Please design the rocking frame of a drumming tree sculpture. Datum: hinge axis; X down the slope, Y across, Z square to both, mm.
- Hinge: base knuckle to Y±14, stops at Y±14–21 meeting Z−4.6 (X13–19) and X9.5; 4 mm shoulder screws, Ø6 bushes.
- Neck pivots X34 Y±22.5 Z3, axes turned 17.5° so the linkages open outward. Necks with flanges fill 6.75–16.45 inboard; 4×16 shoulder screws, M3 nuts.
- Servo shafts 77 along each splayed line, 4 up; cases 40.5×20, holes 48×10, lugs 13 inboard.
- Gearmotor Ø37, face Y−14, centre X95 Z−37; six M3 on a 31 circle; Ø12 boss at X101.4 Z−39.9, midway between two; Hall switch 11.5 from that shaft. A weight on the shaft sweeps a radius of 34.5 at Y0–11.5; keep clear of it.
- M6×30 rest screw with lock nut, X18.
- Two 2.6 mm servo leads, one thin Hall lead.

Each blow puts 55 N in a pushrod, a servo stalled with its head up 160 N; 15 blows a second, outdoors. Two a year.

Splayed seats on both sides and a motor hung below would take many set-ups on a mill. For two a year I print it solid in ASA, upside down, with layers along the beams. Bush seats are reamed afterwards.

Two beams run from the hinge ears to the servo cradles. They grow from 6 × 10 mm to 11 × 14 mm, because the servos' reaction enters at that end. A yoke ties the cradles together and takes the twist off the beams. The servos drop in from above and are screwed to brass inserts.

Each neck swings in a 10.2 mm slot. Its screw's shoulder lies in both walls, and its nut slides up a slot from below, so the pin is held at both ends.

The rest screw's nut sits in a pocket open below: the thrust presses it against the roof, not out of its bond. The motor plate is 6 mm thick with ribs along both edges. A slit clip grips the servo leads, and a groove takes the Hall lead.

The part in CadQuery (millimetres):

```python
"""Frame."""

import math
import cadquery as cq

NEAR, FAR = -1, 1
KNUCKLE_R = 6.5
BASE_HALF = 14
EAR_T = 7.2
BEAM_R = 2.4
BEAM = [(0, 18.4, 6, -4.6, 5.6), (32, 18.5, 6, -2.5, 8.5), (66, 28.5, 7.5, -2, 9.5), (84, 26, 10, -1, 12.5), (87, 25.5, 10.5, 1.5, 13.5), (97, 24, 11, 1.5, 15.5)]  # x, y, width, underside, top
BRIDGE, SPINE_X, DECK = (8.5, 26), (24.5, 60), (-2.5, 6.5)
YOKE = [(0, 82, 98, -2, 7), (6, 82, 98, -2, 7), (14, 82, 103, -1, 12), (24, 76, 103, 1, 12)]  # ties the two servo cradles together: y, x from and to, underside, top
HEEL_X, HEEL_Z, HEEL_T, SOLE_X, SOLE_Z = 9.5, -17, 5.4, 19, -4.6  # a heel and a sole under each beam meet the base's stop blocks
REST_X = 18
REST_HEAD_ROOM = 11.2
REST_NUT_AF = 10
REST_NUT_SUNK = 4
REST_GUIDE_D = 6.2
LEAD_CLIP_X, LEAD_CLIP_D, LEAD_PITCH, LEAD_SLIT = 91, 2.5, 5, 1.5  # it grips each servo lead, whose wires are pressed in through the slit
HALL_GROOVE, HALL_GROOVE_SIZE = [(88.5, -34), (82.5, -31), (74, -23), (65, -12), (57, -5.5)], (1.6, 2.2)  # the Hall lead is pressed in and bedded in adhesive, under the face of the plate
PIVOT_AT, SPLAY, PIVOT_BOSS_R, SPINE_T = (34, 22.5, 3), 17.5, 6.8, 12.5
LINK_T = 6.5
NECK_T = 8.5
PIN_D = 4
HINGE_PIN = 6
NECK_PIN = 16
NECK_THREAD = 4
HEAD_ROOM = 7.6
NUT_T, NUT_WALL = 2.4, 2  # a nut in a slot of the spine takes each neck's screw
BUSH_D = 6
FLANGE_T = 0.6
END_PLAY = 0.25
INSERT_D = 4
INSERT_L = 6
M3_CLEAR = 3.4
M3_HEAD_ROOM = 6.2
LEAD_IN = 0.4
EAR_Y = BASE_HALF + FLANGE_T + END_PLAY
NECK_SLOT = NECK_T + 2 * (FLANGE_T + END_PLAY)
SHAFT_X = 77
SHAFT_Z = 4
NUT_AF = 5.5
SERVO_L = 40.5
SERVO_W = 20
SERVO_NOSE = 10
SERVO_Y = -39.5
LUG_L = 54
LUG_Z = 26.5
LUG_T = 2.5
LUG_PITCH = (48, 10)
SERVO_MID = SERVO_L / 2 - SERVO_NOSE
LUG_HOLES = [(SERVO_MID + i * LUG_PITCH[0] / 2, j * LUG_PITCH[1] / 2) for i in (-1, 1) for j in (-1, 1)]
CRADLE_T, CRADLE_R, CRADLE_GAP, TRAY_W = 8, 5, 0.3, 15
TRAY = [(1, 2, 4), (1 + TRAY_W, 6, 0)]  # depth behind the lugs, thickness, and how much further it runs under the inner post
MOTOR_AT, PLATE_Y, PLATE_T = (95, -37), -14, 6
RIBS, RIB_H = [((52, -1.5), (62, -12), (70, -25), (81, -37)), ((86.5, 2), (86, -8), (89, -16), (95, -26))], 2.5  # along both edges of the motor plate
GEARBOX_D = 37
MOTOR_PCD, MOTOR_SCREWS, OFFSET, OFFSET_ANGLE, BOSS_D = 31, (90, 150, 210, 270), 7, 336, 12  # the screws count from the offset
GLUE = 0.1
HALL_R, HALL_SIZE, HALL_ANGLE = 11.5, (1.6, 4.1, 3), 132  # it stands with its legs toward the plate
TIE_W = 1.8
TIE_T = 0.9
TIE_ROOM = 0.4
TIE_BAR = 3
PLATE_TIE_AT = (67.4, -30.5, 65)  # x and z on the motor plate's back edge, and the slope of that edge


def polar(r, angle):
    return r * math.cos(math.radians(angle)), r * math.sin(math.radians(angle))


PIVOT = {side: cq.Location((PIVOT_AT[0], side * PIVOT_AT[1], PIVOT_AT[2]), (0, 0, 1), side * SPLAY) for side in (NEAR, FAR)}
SHAKER_AT = tuple(a + b for a, b in zip(MOTOR_AT, polar(OFFSET, OFFSET_ANGLE)))
MOTOR_HOLES = [tuple(a + b for a, b in zip(MOTOR_AT, polar(MOTOR_PCD / 2, OFFSET_ANGLE + angle))) for angle in MOTOR_SCREWS]
HALL = (
    cq.Location((SHAKER_AT[0], PLATE_Y + PLATE_T, SHAKER_AT[1]), (0, 1, 0), -HALL_ANGLE)
    * cq.Location((0, 0, 0), (1, 0, 0), -90)
    * cq.Location((HALL_R, 0, 0))
)
LEAD_CLIP = (LEAD_CLIP_X, 0, YOKE[0][4] + LEAD_CLIP_D / 2 + 0.5)
PLATE_TIE = cq.Location((PLATE_TIE_AT[0], PLATE_Y + PLATE_T / 2, PLATE_TIE_AT[1]), (0, 1, 0), 90 + PLATE_TIE_AT[2])


def at_y(y, within=cq.Location()):
    """The plane square to Y at y, with X to the right and Z up; its normal is -Y."""
    return cq.Workplane(cq.Plane(within * cq.Workplane("XZ", origin=(0, y, 0)).plane.location))


def xz(place):
    x, _, z = place.toTuple()[0]
    return x, z


def oblong(width, height, radius, centre=(0, 0)):
    return cq.Sketch().push([centre]).rect(width, height).reset().vertices().fillet(radius)


def slot_arc(width, *points):
    """A slot with round ends along a spline."""
    spine = cq.Edge.makeSpline([cq.Vector(*at) for at in points])
    start, middle, end = [spine.paramAt(d) for d in (0, 0.5, 1)]
    path = cq.Wire.assembleEdges([spine.trim(start, middle), spine.trim(middle, end)])
    return cq.Sketch().face(path.offset2D(width / 2)[0])


def hexagon(work, across_flats):
    """A hexagon with two flats square to the plane's X."""
    return work.polyline([polar(across_flats / math.sqrt(3), angle) for angle in range(30, 390, 60)]).close()


def ruled_loft(*sections):
    """A straight-sided loft through pairs of a workplane and a sketch."""
    sketches = [sketch.moved(work.plane.location) for work, sketch in sections]
    return cq.Workplane().placeSketch(*sketches).loft(ruled=True)


def bores(work, d, depth, *centres):
    """Holes with a lead-in, which enter at the plane and run along its normal, or against it."""
    r = d / 2
    hole = (
        cq.Workplane("XZ")
        .polyline([(0, 0), (r + LEAD_IN, 0), (r, math.copysign(LEAD_IN, depth)), (r, depth), (0, depth)])
        .close()
        .revolve(360, (0, 0), (0, 1))
        .val()
    )
    return work.pushPoints(list(centres) or [(0, 0)]).eachpoint(lambda at: hole.moved(at), useLocalCoordinates=True)


def soft_slab(profile, amount, radius):
    """An extrusion whose two rims are rounded."""
    slab = profile.extrude(amount)
    return slab.faces(cq.selectors.ParallelDirSelector(slab.plane.zDir)).edges().fillet(radius)


far, deck_t = PIVOT[FAR], DECK[1] - DECK[0]
lugs = at_y(SERVO_Y + LUG_Z, far * cq.Location((SHAFT_X, 0, SHAFT_Z)))

# The far half: ear, beam, pivot boss and servo cradle
frame = soft_slab(at_y(EAR_Y).circle(KNUCKLE_R), -EAR_T, 1)
frame = frame.union(ruled_loft(*[
    (cq.Workplane("YZ", origin=(x, 0, 0)), oblong(width, top - under, BEAM_R, (y, (top + under) / 2)))
    for x, y, width, under, top in BEAM
]))
heel = (
    at_y(BEAM[0][1] + HEEL_T / 2)
    .polyline([(-3, -1), (3, HEEL_Z), (HEEL_X, HEEL_Z), (HEEL_X, SOLE_Z), (SOLE_X, SOLE_Z), (SOLE_X + 3, 0)])
    .close()
    .extrude(HEEL_T)
    .edges("|Y")
    .edges(cq.selectors.BoxSelector((0, 0, HEEL_Z - 1), (SOLE_X - 1, 50, -2)))
    .fillet(1.5)
)
frame = frame.union(heel)
frame = frame.union(soft_slab(at_y(0, far).circle(PIVOT_BOSS_R), LINK_T, 1))
for x in (LUG_HOLES[0][0], LUG_HOLES[2][0]):
    post = (
        cq.Sketch()
        .push([(x, -LUG_PITCH[1] / 2 - 1), (x, LUG_PITCH[1] / 2 + 1)])
        .circle(CRADLE_R)
        .reset()
        .push([(x, 0)])
        .rect(2 * CRADLE_R - 2, LUG_PITCH[1])
        .reset()
        .clean()
        .vertices(cq.selectors.BoxSelector((x - CRADLE_R, -LUG_PITCH[1] / 2, -1), (x + CRADLE_R, LUG_PITCH[1] / 2, 1)))
        .fillet(3)
    )
    frame = frame.union(soft_slab(lugs.placeSketch(post), CRADLE_T, 1))
# The yoke takes the blows' twist off the beam, and a tray that thickens inward carries the outer post
frame = frame.union(ruled_loft(*[
    (at_y(y), oblong(x1 - x0, top - under, BEAM_R, ((x0 + x1) / 2, (top + under) / 2)))
    for y, x0, x1, under, top in YOKE
]))
frame = frame.union(ruled_loft(*[
    (lugs.workplane(offset=y), oblong(LUG_PITCH[0] + 3 + root, 2 * t, 1.5, (SERVO_MID - root / 2, -SERVO_W / 2 - CRADLE_GAP)))
    for y, t, root in TRAY
]))
frame = frame.cut(
    lugs.moveTo(SERVO_MID, SERVO_W / 2 - CRADLE_GAP).rect(SERVO_L + 2 * CRADLE_GAP, 2 * SERVO_W).extrude(LUG_Z + CRADLE_GAP)
)
frame = frame.cut(lugs.moveTo(SERVO_MID, 0).rect(LUG_L + 1, 2 * SERVO_W).extrude(-2 * LUG_T))
frame = frame.mirror("XZ", union=True)

# Bridge, spine between the necks, and the servo leads' clip
frame = frame.union(
    at_y(BEAM[0][1])
    .placeSketch(oblong(BRIDGE[1] - BRIDGE[0], deck_t, 1.5, (sum(BRIDGE) / 2, sum(DECK) / 2)))
    .extrude(2 * BEAM[0][1])
)
frame = frame.union(
    at_y(12).placeSketch(oblong(SPINE_X[1] - SPINE_X[0], SPINE_T, 3, (sum(SPINE_X) / 2, PIVOT_AT[2]))).extrude(24)
)
leads = [(side * LEAD_PITCH / 2, 0) for side in (NEAR, FAR)]
clip = (
    oblong(LEAD_PITCH + LEAD_CLIP_D + 4, LEAD_CLIP_D + 3.5, 1.5)
    .reset()
    .push(leads)
    .circle(LEAD_CLIP_D / 2, mode="s")
    .reset()
    .push([(x, LEAD_CLIP_D) for x, _ in leads])
    .rect(LEAD_SLIT, 2 * LEAD_CLIP_D, mode="s")
)
frame = frame.union(cq.Workplane("YZ", origin=LEAD_CLIP).placeSketch(clip).extrude(2.5, both=True))

# Motor plate, with two ribs, a lug for each screw, a block for the Hall switch, a groove for its lead and a slot for a tie
plate = (
    at_y(PLATE_Y)
    .moveTo(77.5, -43)
    .lineTo(*MOTOR_AT)
    .lineTo(100, -18)
    .spline([(92, -12), (89, -6), (91, 1)], includeCurrent=True)
    .lineTo(91, 6)
    .lineTo(45, 6)
    .lineTo(45, -2)
    .spline([(56, -8), (63, -20), (77.5, -43)], includeCurrent=True)
    .close()
    .extrude(-PLATE_T)
    .union(at_y(PLATE_Y).moveTo(*MOTOR_AT).circle(GEARBOX_D / 2).extrude(-PLATE_T))
    .union(at_y(PLATE_Y).pushPoints(MOTOR_HOLES).circle(5).extrude(-PLATE_T))
)
frame = frame.union(plate)
for rib in RIBS:
    strut = slot_arc(2 * RIB_H + 0.5, *rib)
    frame = frame.union(soft_slab(at_y(PLATE_Y + RIB_H).placeSketch(strut), 2 * RIB_H, RIB_H - 0.5))
frame = frame.cut(at_y(PLATE_Y).moveTo(*MOTOR_AT).circle((GEARBOX_D + 1) / 2).extrude(RIB_H + 1))
frame = frame.union(
    cq.Workplane(cq.Plane(HALL)).placeSketch(oblong(4, 6, 1, (HALL_SIZE[0] / 2 + 2, 0))).extrude(6.5)
)
groove = slot_arc(HALL_GROOVE_SIZE[0], xz(HALL), *HALL_GROOVE)
frame = frame.cut(at_y(PLATE_Y + PLATE_T).placeSketch(groove).extrude(HALL_GROOVE_SIZE[1]))
reach = TIE_BAR + TIE_T + TIE_ROOM
slot = (
    cq.Workplane(cq.Plane(PLATE_TIE))
    .rect(2 * reach, 4 * PLATE_T)
    .moveTo(-TIE_BAR / 2, 0)
    .rect(TIE_BAR, PLATE_T)
    .extrude((TIE_W + TIE_ROOM) / 2, both=True)
)
frame = frame.cut(slot)
frame = frame.cut(bores(at_y(PLATE_Y), BOSS_D + 0.3, -PLATE_T, SHAKER_AT))
frame = frame.cut(at_y(PLATE_Y).pushPoints(MOTOR_HOLES).circle(M3_CLEAR / 2).extrude(-PLATE_T))
frame = frame.cut(at_y(PLATE_Y + PLATE_T).pushPoints(MOTOR_HOLES).circle(M3_HEAD_ROOM / 2).extrude(2))

# The rest screw's thrust presses its lock nut against the roof of the pocket
frame = frame.cut(hexagon(cq.Workplane("XY", origin=(REST_X, 0, DECK[0])), REST_NUT_AF + 2 * GLUE).extrude(REST_NUT_SUNK))
frame = frame.cut(bores(cq.Workplane("XY", origin=(REST_X, 0, DECK[1] - 1)), REST_GUIDE_D, -deck_t))
frame = frame.cut(cq.Workplane("XY", origin=(REST_X, 0, DECK[1] - 1)).circle(REST_HEAD_ROOM / 2).extrude(2))

for side in (NEAR, FAR):
    # Slot in which the neck swings, and its pivot's bores
    frame = frame.cut(
        at_y(-side * LINK_T, PIVOT[side])
        .polyline([(-7.5, -9), (13, -9), (13, 2), (20, 9), (-13, 9), (-7.5, 0)])
        .close()
        .extrude(side * NECK_SLOT)
    )
    wall, head = -side * (LINK_T + NECK_SLOT), LINK_T + NECK_SLOT + NUT_WALL - NECK_PIN + 0.4
    rim = PIVOT[side] * cq.Location((3.5, wall, SPINE_T / 2), (1, 0, 0), 45)
    frame = frame.cut(cq.Workplane(cq.Plane(rim)).box(33, 2 * LEAD_IN, 2 * LEAD_IN))
    frame = frame.cut(at_y(side * 2, PIVOT[side]).circle(HEAD_ROOM / 2).extrude(side * (2 + head)))
    frame = frame.cut(bores(at_y(-side * head, PIVOT[side]), PIN_D, side * LINK_T))
    frame = frame.cut(bores(at_y(wall, PIVOT[side]), PIN_D, side * NUT_WALL))
    # The pivot's nut slides up its slot from below; the screw's shoulder lies in both walls and bears on it
    nut = at_y(wall - side * (NUT_WALL - GLUE), PIVOT[side])
    slot_t = side * (NUT_T + 2 * GLUE)
    slot = hexagon(nut, NUT_AF + 2 * GLUE).extrude(slot_t).union(
        nut.moveTo(0, -SPINE_T / 2).rect(NUT_AF + 2 * GLUE, SPINE_T).extrude(slot_t)
    )
    frame = frame.cut(slot)
    frame = frame.cut(nut.circle(M3_CLEAR / 2).extrude(side * (NECK_THREAD + 1.5)))
    frame = frame.cut(bores(at_y(side * EAR_Y), BUSH_D, -side * EAR_T))
    frame = frame.cut(at_y(side * (BASE_HALF + HINGE_PIN - 0.6)).circle(HEAD_ROOM / 2).extrude(-side * EAR_T))
    # Inserts for a standard servo, 48 x 10
    seat = at_y(side * (SERVO_Y + LUG_Z), PIVOT[side] * cq.Location((SHAFT_X, 0, SHAFT_Z)))
    frame = frame.cut(bores(seat, INSERT_D, side * (INSERT_L + 1), *LUG_HOLES))

result = frame
```
